- Two ribs join a forklift's fork frame to the two cross rods on which it slides sideways. 120 a year.
- Datum: the lower rod's axis, x forward, z up. The upper rod is at z = 360. Both are 50 across, and run in greased bronze bushes 58.09 outside and 25 long.
- The frame's two cross bars have their rear faces at x = 40, from z = −98 to −20 and from 199 to 277.
- Fork hooks slide along the frame past the ribs. They fill the space from x = 35 forward, between z = 280 and 315.
- A side shift cylinder's rod end bolts against one rib at x = 0, z = 170, with an M12 screw. It pushes the rib outward with up to 30 kN, and pulls it back with up to 24.
- A hose coupling passes close behind the lower rod: nothing may reach further back there than x = −48.
- Each rib presses about 16 kN forward on the upper rod and 16 kN rearward on the lower, with 8 kN of weight.
- Both bushes need an M6 grease nipple that a gun can reach.

The load's forces lie in one plane, so a laser-cut S355 plate of 25 mm serves, as thick as the bushes are long. It is welded to both bars. The bush seats are bored from 55 to 58 only after that, in line through both ribs, because welding pulls them. Across the plate, the side shift cylinder pushes with up to 30 kN, 40 mm behind the bars. Even if the upper bar's 78 mm took it all, that gives 1.2 kNm / 8,125 mm³ = 148 N/mm², and the steel yields at 345.

The holes of 58 keep 11 mm of steel round them at the narrowest, in front of the lower rod. Where the hooks pass, the front edge steps back to x = 32 and clears them by 3. This neck is still 74 deep. The upper rod's 16 kN, 80 mm above its root, gives 1.28 kNm / 22,800 mm³ = 56 N/mm². As the frame slides, that rod also drags the neck sideways, when dry with about 0.3 × 16 = 5 kN: 0.4 kNm / 7,700 mm³ = 52 N/mm² more, so 108 in all. A radius of 6 eases the corner, and leaves 1.2 mm to the hooks' lower edge there.

The rear edge stays at x = −42. A nipple there would foul the coupling, so the lower one stands in a slanted bottom edge, and a 3.5 mm way leads the grease to the bush. The upper nipple sits in the rear edge. Both ribs have the cylinder's 13.5 hole, so they are the same piece.

CAD program (CadQuery, mm):

```python
"""Frame rib. The brief's datum, the lower rod's axis, lies here at x = 1360, z = 220; y = 0 is the middle of the plate."""

import cadquery as cq

Y = cq.Vector(0, 1, 0)
CLEAR = {3: 3.4, 4: 4.5, 5: 5.5, 6: 6.6, 8: 9, 10: 11, 12: 13.5, 16: 17.5, 20: 22, 24: 26}
CHEEK_T = 25
ROD_X = 1360
ROD_Z0 = 220
ROD_Z1 = 580
BUSH_D = 58
SHIFT_Z = 390
FRAME_X = 1415
FRAME_T = 15
FORK_Z = 30
FRAME_Z0 = FORK_Z + 76
FRAME_H = 407
FRAME_Z1 = FRAME_Z0 + FRAME_H


def hole(d, point, normal, depth):
    """A round tool that runs from point into the part, against normal."""
    return cq.Workplane(cq.Plane(origin=point, xDir=Y, normal=normal)).circle(d / 2).extrude(-depth)


BAR_X = FRAME_X - FRAME_T
NECK_R = 6  # at the root of the rib's neck, where the forks' upper hooks pass
EYE_R = 42
LIP = 16
RIB_HEEL, RIB_TOE = cq.Vector(ROD_X - EYE_R, 0, ROD_Z0 - 30), cq.Vector(BAR_X - 20, 0, FRAME_Z0 + LIP)  # the ends of the rib's slanted lower edge
RIB_SLANT = (RIB_TOE - RIB_HEEL).normalized()
NIPPLE_FROM_HEEL, NIPPLE_THREAD_L, GREASE_WAY = 20, 15, 3.5  # the lower nipple stands in that edge, clear of the hose coupling behind the lower rod
RIB_NIPPLES = [
    (RIB_HEEL + RIB_SLANT * NIPPLE_FROM_HEEL, Y.cross(RIB_SLANT)),
    (cq.Vector(ROD_X - EYE_R, 0, ROD_Z1), cq.Vector(-1, 0, 0)),
]

rear, top = ROD_X - EYE_R, FRAME_Z1 - LIP

# x, z and radius of each corner
corners = [
    (BAR_X, FRAME_Z0 + LIP, 0),
    (BAR_X, top, 0),
    (BAR_X - 8, top + 2, NECK_R),
    (BAR_X - 8, ROD_Z1 - 40, 10),
    (BAR_X + 2, ROD_Z1 - 20, 20),
    (BAR_X + 2, ROD_Z1 + 42, 40),
    (rear, ROD_Z1 + 42, 40),
    (RIB_HEEL.x, RIB_HEEL.z, 40),
    (RIB_TOE.x, RIB_TOE.z, 10),
]

rib = (
    cq.Workplane("XZ", origin=(0, CHEEK_T / 2, 0))
    .polyline([(x, z) for x, z, _ in corners])
    .close()
    .pushPoints([(ROD_X, ROD_Z0), (ROD_X, ROD_Z1)])
    .circle(BUSH_D / 2)
    .pushPoints([(ROD_X, SHIFT_Z)])
    .circle(CLEAR[12] / 2)
    .extrude(CHEEK_T)
)
for x, z, radius in corners:
    if radius:
        rib = rib.edges(cq.selectors.NearestToPointSelector((x, 0, z))).fillet(radius)

for point, normal in RIB_NIPPLES:
    rib = rib.cut(hole(6, point, normal, NIPPLE_THREAD_L))
rib = rib.cut(hole(GREASE_WAY, *RIB_NIPPLES[0], EYE_R))

result = rib
```
